This plate closes the top of a 5 t vehicle's welded frame. Datum: vehicle centre; x across, y along. Plan 1,500 × 2,500, less 150 × 200 at each corner for covers. Box beams under x ±660 carry 24.5 kN each. Through it: equipment 1,072 × 730 into the bay (welded hatch rim 1,150 × 936, M8 at (±558, ±451), (±558, ±150), (±190, ±451)); keys onto 262 mm bolt circles (12 bolts from 15°, 18 mm heads) at (450, −800) and (−450, 800), each cover M6 at 0, ±122 by ±157; flush covers 447 × 169 at (0, ±1,136). Upright bolts M16: clear at x ±720, y 560, 740, 860, 1,010; tapped at ±672, y 545, 1,015. Threads: M10 (±240, −990), (±240, −610); M20×1.5 (−596, 290); M14×1 (−719, −400); M12×1.5 (−719, −520). Clearance: M16 (±250, 712), (±205, 678); M18 (−415, −1,128). Outdoors, wet; 20 a year.

One S355 plate, 12.7 mm thick, does three jobs: it is the upper flange over the beams, the roof of the bay, and the nut for most of what stands on it. An M10 has about eight threads in that thickness, so whatever is screwed into it needs no loose nut under the deck.

It is laser-cut in one piece with its four notched corners, then drilled and tapped, all but the four M16 at x ±672 and the twelve M8 under the hatch rim. Those are drilled and tapped once beams and rim are welded on, the M16 through deck and beam together, the M8 through rim and deck, so that one thread runs through both. The bay opening is 1,080 × 866, just wider than the equipment, which leaves a 35 mm land under the hatch rim. The two service openings are 284 × 276: the bolt heads reach 135.5 mm from the centre lines, so they just pass. Both kinds have R30 corners to keep stress down. The flush covers get 450 × 172, a 1.5 mm seam all round.

Paint draws thin on a sharp edge, so the top rim and the open cut-outs get a 0.5 mm chamfer. The bay opening stays square, as the hatch rim is welded there.

The model, in build123d:

```python
"""Deck."""

from build123d import *

T13 = 12.7
CLEAR = {3: 3.4, 4: 4.5, 5: 5.5, 6: 6.6, 8: 9, 10: 11, 12: 13.5, 16: 17.5}  # clearance holes, ISO 273
HALF_W = 750
HALF_L = 1250
SKIN = T13
END_X, SIDE_Y = 600, 1050  # where the plates end and the corner covers begin
WHEEL_X, WHEEL_Y = 450, 800  # half track and half wheelbase
HATCH_X = 575
HATCH_Y = 468
HATCH_LAP = 35
SERVICE_X = 142
SERVICE_Y = 138
REST_X, REST_YS = 240, (-990, -610)  # over the cross members
DOWN_SWITCH = (-415, -1128)
ELBOWS = ((250, 712), (205, 678))
ELBOW_THREAD = 16
GLAND = (-596, 290)
GLAND_THREAD = 20
ANTENNA = (-719, -400)
ANTENNA_THREAD = 14
GREASE_POINT = (-719, -520)
GREASE_THREAD = 12
OPENING_R = 30
NODE_COVER_Y = 1136
NODE_COVER = (450, 172)
STRIP_X, STRIP_YS = 720, (560, 740, 860, 1010)  # outer row of foot bolts
BEAM_BOLT_X, BEAM_BOLT_YS = 672, (545, 1015)  # inner row, tapped through deck and beam together
EDGE_BREAK = 0.5  # ground on the cut edges that lie open to the hand, before painting


def corners(dx, dy, about=(0, 0)):
    return [(about[0] + i * dx, about[1] + j * dy) for i in (-1, 1) for j in (-1, 1)]


def holes(points, d):
    """Round holes in the open sketch."""
    with Locations(*points):
        Circle(d / 2, mode=Mode.SUBTRACT)


def window(centre, width, height, radius):
    """A rounded opening in the open sketch."""
    with Locations(centre):
        RectangleRounded(width, height, radius, mode=Mode.SUBTRACT)


def rim_of(part, end, axis=Axis.Z):
    """The outer edges of a part's last (-1) or first (0) face along the axis."""
    return part.faces().filter_by(axis).sort_by(axis)[end].outer_wire().edges()


DRIVE_XYS = [(WHEEL_X, -WHEEL_Y), (-WHEEL_X, WHEEL_Y)]
HATCH_SCREWS = corners(HATCH_X - 17, HATCH_Y - 17) + corners(HATCH_X - 17, 150) + corners(190, HATCH_Y - 17)
SERVICE_SCREWS = [(k * (SERVICE_X - 20), s * (SERVICE_Y + 19)) for k in (-1, 0, 1) for s in (-1, 1)]
NODE_COVER_XYS = [(0, -NODE_COVER_Y), (0, NODE_COVER_Y)]
ELBOW_XYS, ELBOW_HOLE, DOWN_HOLE = [(s * x, y) for s in (1, -1) for x, y in ELBOWS], ELBOW_THREAD + 0.5, 18.5
RESTS = [(s * REST_X, y) for y in REST_YS for s in (-1, 1)]

with BuildPart() as deck:
    with BuildSketch():
        Rectangle(2 * HALF_W, 2 * SIDE_Y)
        Rectangle(2 * END_X, 2 * HALF_L)
        window((0, 0), 2 * (HATCH_X - HATCH_LAP), 2 * (HATCH_Y - HATCH_LAP), OPENING_R)
        holes(HATCH_SCREWS, 8)
        for x, y in DRIVE_XYS:
            window((x, y), 2 * SERVICE_X, 2 * SERVICE_Y, OPENING_R)
            holes([(x + i, y + j) for i, j in SERVICE_SCREWS], 6)
        for centre in NODE_COVER_XYS:
            window(centre, *NODE_COVER, 15)
        for side in (-1, 1):
            holes([(side * STRIP_X, y) for y in STRIP_YS], CLEAR[16])
            holes([(side * BEAM_BOLT_X, y) for y in BEAM_BOLT_YS], 16)
        holes(RESTS, 10)
        holes(ELBOW_XYS, ELBOW_HOLE)
        holes([DOWN_SWITCH], DOWN_HOLE)
        holes([GLAND], GLAND_THREAD)
        holes([ANTENNA], ANTENNA_THREAD)
        holes([GREASE_POINT], GREASE_THREAD)
    extrude(amount=SKIN)
    openings = deck.faces().sort_by(Axis.Z)[-1].inner_wires().filter_by(lambda wire: len(wire.edges()) > 1).sort_by(SortBy.LENGTH)[:-1]  # the hatch's is welded to the coaming
    chamfer(rim_of(deck, -1) + openings.edges(), EDGE_BREAK)

result = deck.part
```
